- Front end of a 29 kg servo motor: carries it on the machine and holds the front bearing and oil seal. Datum: mounting face, rearward positive.
- Machine: 176 mm square face, four M12 on a 200 mm circle at 45°, pilot 114.3 mm, 3 mm high. Nothing else may stand proud of the face.
- Bearing 40 × 80 × 18 from 7 to 25 mm; a shaft circlip 50 mm across lies just ahead of it. Seal 40 × 62 × 7 in front.
- Steel retainer ring behind the bearing, 104 mm outside, front face at 23 mm with a 2 mm deep recess that takes the bearing's end, four M6 threads on a 90 mm circle at 45°; reachable only from the front.
- Motor frame: face at 20 mm, bore 162 mm, M8 threads at (−46, 80) mm and every 90° from there. Inside it the stator's winding ends reach forward to 17.5 mm, between 53 and 76 mm from the axis.
- Loads: 2,890 N radial at the bearing, 980 N axial, 71.6 N m.
- Coolant splash, IP65; 3,000 a year.

The mounting ears want thickness and the rest wants to be light, so sections run from 18 mm in the ears to 5 mm in the web. Pressure die-casting tends to trap gas in such thick ears. I pour A356 by gravity in a steel die and turn it from both sides.

Behind the web a 92 mm hub holds the bearing, tied to the rim by eight 4 mm ribs. The hub ends at 22.7 mm, 0.3 short of the retainer, so the screws always clamp the bearing and never the hub. Their heads sink in 15 mm counterbores, each backed by a boss, and sit on 1 mm bonded seal washers, since these holes lead into the motor.

The M8 heads, 8 mm high, lie in open notches 10 mm deep, below the mounting face. Two further M8 holes take jacking screws that press the flange off the frame. A 5 mm spigot with an O-ring groove centres and seals the joint. The sides have 4° of draft.

CAD program (CadQuery, mm):

```python
"""Front flange."""

import math
import cadquery as cq

FLANGE_STOCK = 1  # the flange is poured by gravity
CORE_DRAFT = 2
FLANGE_W = 176
FLANGE_T = 18
FLANGE_CORNER_D = 230
FLANGE_DRAFT = 4  # on the outer sides
EAR_R = 2
FRAME_AT = 20
MOUNT_PCD = 200
MOUNT_D = 13.5
PILOT_D = 114.3
PILOT_H = 3
PILOT_FACE_D = 109
PILOT_STEP = 0.6
BOLT_X, BOLT_Y = 46, 80
NOTCH_W = 19.5
NOTCH_DEPTH = 10
RETAINER_PCD = 90
RETAINER_BORE_D = 15
RETAINER_SCREW_AT = 5
SEAL_D, SEAL_W = 62, 7
SEAL_STOP_D = 56
FLANGE_WEB = 5
FLANGE_HUB_D = 92
FLANGE_RIB_W, FLANGE_RIB_H = 4, 14
BOSS_D, BOSS_FOOT_D, BOSS_FOOT_H = 14, 22, 10  # behind the retainer screws' counterbores
M6_CLEAR = 6.6
M8_CLEAR = 9
SPIGOT_L = 5
SPIGOT_WALL = 3.2
SPIGOT_PLAY = 0.04
GLAND_FROM, GLAND_W, GLAND_DEPTH = 1.5, 2.1, 1.15
LEAD_IN = 0.5
LOBE_W = 113
SCOOP_R = 16
FRONT_BORE = 162
FRONT_BEARING = (40, 80, 18)  # 6208: bore, outside, width; the retainer screws pass 1.7 outside its seat
FRONT_BEARING_AT = 7
RETAINER_HOLE_D = 70
RETAINER_RECESS = 2
RETAINER_AT = FRONT_BEARING_AT + FRONT_BEARING[2] - RETAINER_RECESS
RETAINER_DRAW = 0.3  # the hub ends short of the retainer, which so always clamps the outer ring
FLANGE_HUB_END = RETAINER_AT - RETAINER_DRAW


def spun(x, y, degrees):
    c, s = math.cos(math.radians(degrees)), math.sin(math.radians(degrees))
    return x * c - y * s, x * s + y * c


def pattern(x, y, count, start=0):
    return [spun(x, y, start + 360 * k / count) for k in range(count)]


MOUNT_HOLES = pattern(MOUNT_PCD / 2, 0, 4, 45)
TIE_BOLTS = pattern(-BOLT_X, BOLT_Y, 4)
JACK_HOLES = pattern(BOLT_X, BOLT_Y, 2)
RETAINER_SCREWS = pattern(RETAINER_PCD / 2, 0, 4, 45)


def outline(points):
    """A closed outline through (u, v) or (u, v, corner radius)."""
    wire = cq.Wire.makePolygon([cq.Vector(*p[:2]) for p in points], close=True)
    for radius in sorted({p[2] for p in points if len(p) == 3}):
        wire = wire.fillet2D(radius, [v for v in wire.Vertices() if any(p[2:] == (radius,) and math.dist(p[:2], (v.X, v.Y)) < 1e-6 for p in points)])
    return cq.Sketch().face(wire)


def half_section(points):
    """Half a lengthwise section through (radius, z) or (radius, z, corner radius), to revolve."""
    return cq.Workplane("XZ").placeSketch(outline(points))


def circles(places, d, z=0):
    return cq.Workplane("XY", origin=(0, 0, z)).pushPoints(places).circle(d / 2)


def gland(bore, z, way):
    """The O-ring groove of a spigot that starts at z and points along way."""
    r, a, b = bore / 2, z + way * GLAND_FROM, z + way * (GLAND_FROM + GLAND_W)
    return half_section([(r - GLAND_DEPTH, a), (r + 1, a), (r + 1, b), (r - GLAND_DEPTH, b)])


FLANGE_SPIGOT_R = (FRONT_BORE - SPIGOT_PLAY) / 2
FLANGE_FRONT = [(SEAL_D / 2 + LEAD_IN, -PILOT_H), (PILOT_FACE_D / 2, -PILOT_H), (PILOT_FACE_D / 2, PILOT_STEP - PILOT_H), (PILOT_D / 2 - 0.3, PILOT_STEP - PILOT_H),
                (PILOT_D / 2, PILOT_STEP + 0.3 - PILOT_H), (PILOT_D / 2, 0), (FLANGE_CORNER_D / 2 + 1, 0)]
FLANGE_SEAL_BORE = [(SEAL_D / 2 + LEAD_IN, -PILOT_H), (SEAL_D / 2, LEAD_IN - PILOT_H), (SEAL_D / 2, SEAL_W - PILOT_H), (SEAL_STOP_D / 2, SEAL_W - PILOT_H)]
FLANGE_BEARING_BORE = [
    (FRONT_BEARING[1] / 2 + LEAD_IN, FLANGE_HUB_END), (FRONT_BEARING[1] / 2, FLANGE_HUB_END - LEAD_IN), (FRONT_BEARING[1] / 2, FRONT_BEARING_AT),
    (RETAINER_HOLE_D / 2, FRONT_BEARING_AT), (RETAINER_HOLE_D / 2, FRONT_BEARING_AT - 0.5), (SEAL_STOP_D / 2, FRONT_BEARING_AT - 0.5), (SEAL_STOP_D / 2, SEAL_W - PILOT_H)]
FLANGE_SPIGOT = [(FLANGE_SPIGOT_R - LEAD_IN, FRAME_AT + SPIGOT_L), (FLANGE_SPIGOT_R, FRAME_AT + SPIGOT_L - LEAD_IN), (FLANGE_SPIGOT_R, FRAME_AT), (FLANGE_CORNER_D / 2 + 1, FRAME_AT)]


def flange_front_cores():
    """What the die's front half sinks into the flange: bolt notches and screw counterbores."""
    r = NOTCH_W / 2
    cores = circles(RETAINER_SCREWS, RETAINER_BORE_D, -PILOT_H - FLANGE_STOCK).extrude(RETAINER_SCREW_AT + PILOT_H + FLANGE_STOCK, taper=CORE_DRAFT)
    notch = (
        cq.Workplane("XY", origin=(0, 0, -FLANGE_STOCK))
        .placeSketch(outline([(-BOLT_X - r, BOLT_Y - r, r - 0.1), (-BOLT_X + r, BOLT_Y - r, r - 0.1), (-BOLT_X + r, FLANGE_W), (-BOLT_X - r, FLANGE_W)]))
        .extrude(NOTCH_DEPTH + FLANGE_STOCK, taper=CORE_DRAFT)
    )
    for k in range(4):
        cores = cores.union(notch.rotate((0, 0, 0), (0, 0, 1), 90 * k))
    return cores


def flange_blank():
    """The flange before the die's front half sinks its cores into it."""
    rim, hub, top, hub_top = FRONT_BORE / 2 - SPIGOT_WALL, FLANGE_HUB_D / 2, FRAME_AT + SPIGOT_L, FLANGE_HUB_END + FLANGE_STOCK
    blank = (
        cq.Workplane("XY", origin=(0, 0, -FLANGE_STOCK))
        .placeSketch(cq.Sketch().rect(FLANGE_W, FLANGE_W).circle(FLANGE_CORNER_D / 2, mode="i"))
        .extrude(FRAME_AT + 2 * FLANGE_STOCK, taper=FLANGE_DRAFT)
    )
    scoop = (
        cq.Workplane("XY", origin=(0, 0, FRAME_AT + FLANGE_STOCK))
        .placeSketch(outline([(LOBE_W / 2, LOBE_W / 2, SCOOP_R), (FLANGE_W, LOBE_W / 2), (FLANGE_W, FLANGE_W), (LOBE_W / 2, FLANGE_W)]))
        .extrude(FLANGE_T - FRAME_AT - FLANGE_STOCK, taper=5)
    )
    for k in range(4):
        blank = blank.cut(scoop.rotate((0, 0, 0), (0, 0, 1), 90 * k))
    blank = (
        blank.edges()
        .filter(lambda e: abs(e.Center().z - FLANGE_T) < 0.01 and math.hypot(e.Center().x, e.Center().y) > MOUNT_PCD / 2 + MOUNT_D / 2)
        .fillet(EAR_R)
    )
    blank = blank.union(circles([(0, 0)], PILOT_D + 2.5 * FLANGE_STOCK, -FLANGE_STOCK).extrude(-PILOT_H, taper=CORE_DRAFT))
    blank = blank.union(circles([(0, 0)], FRONT_BORE + 2.5 * FLANGE_STOCK, FRAME_AT + FLANGE_STOCK).extrude(SPIGOT_L - FLANGE_STOCK, taper=CORE_DRAFT))
    # Ribbed pocket round the bearing hub
    blank = blank.cut(half_section([(hub + 1, FLANGE_WEB, 2), (rim - 1, FLANGE_WEB, 2), (rim, top), (0, top), (0, hub_top), (hub, hub_top)]).revolve())
    for d, end in ((BOSS_D, hub_top), (BOSS_FOOT_D, BOSS_FOOT_H)):
        blank = blank.union(circles(RETAINER_SCREWS, d, FLANGE_WEB - 1).extrude(end - FLANGE_WEB + 1, taper=CORE_DRAFT))
    rib = (
        cq.Workplane("XY", origin=(0, 0, FLANGE_WEB - 1))
        .center((hub + rim) / 2, 0)
        .rect(rim - hub + 4, FLANGE_RIB_W)
        .extrude(FLANGE_RIB_H - FLANGE_WEB + 1, taper=3)
    )
    for k in range(8):
        blank = blank.union(rib.rotate((0, 0, 0), (0, 0, 1), 45 * k))
    seat, stop, floor = FRONT_BEARING[1] / 2 - FLANGE_STOCK, SEAL_STOP_D / 2 - FLANGE_STOCK, FRONT_BEARING_AT + FLANGE_STOCK
    blank = blank.cut(half_section([(0, SEAL_W - PILOT_H - FLANGE_STOCK), (stop - 0.3, SEAL_W - PILOT_H - FLANGE_STOCK), (stop, floor), (seat - 0.5, floor, 1), (seat, hub_top), (0, hub_top)]).revolve())
    return blank.cut(circles(MOUNT_HOLES, MOUNT_D - 2 * FLANGE_STOCK, FLANGE_T).extrude(-FLANGE_T - FLANGE_STOCK, taper=CORE_DRAFT))


def flange_casting():
    return (
        flange_blank()
        .cut(flange_front_cores())
        .cut(circles([(0, 0)], SEAL_D - 2 * FLANGE_STOCK, -PILOT_H - FLANGE_STOCK).extrude(SEAL_W, taper=3))
    )


out, back = FLANGE_CORNER_D / 2 + 1, FRAME_AT + SPIGOT_L + 1
flange = (
    flange_casting()
    .cut(half_section([(0, -PILOT_H - 2), (0, back), (FRONT_BORE / 2 - SPIGOT_WALL - 2, back), (FRONT_BORE / 2 - SPIGOT_WALL - 2, FLANGE_HUB_END), *FLANGE_BEARING_BORE,
                       *FLANGE_SEAL_BORE[-2:0:-1], *FLANGE_FRONT, (out, -PILOT_H - 2)]).revolve())
    .cut(half_section([(FLANGE_SPIGOT[0][0], back), *FLANGE_SPIGOT, (out, back)]).revolve())
    .cut(gland(FRONT_BORE, FRAME_AT, 1).revolve())
)
for places, d in ((MOUNT_HOLES, MOUNT_D), (TIE_BOLTS, M8_CLEAR), (JACK_HOLES, 8), (RETAINER_SCREWS, M6_CLEAR)):
    flange = flange.cut(circles(places, d).extrude(back))

result = flange
```
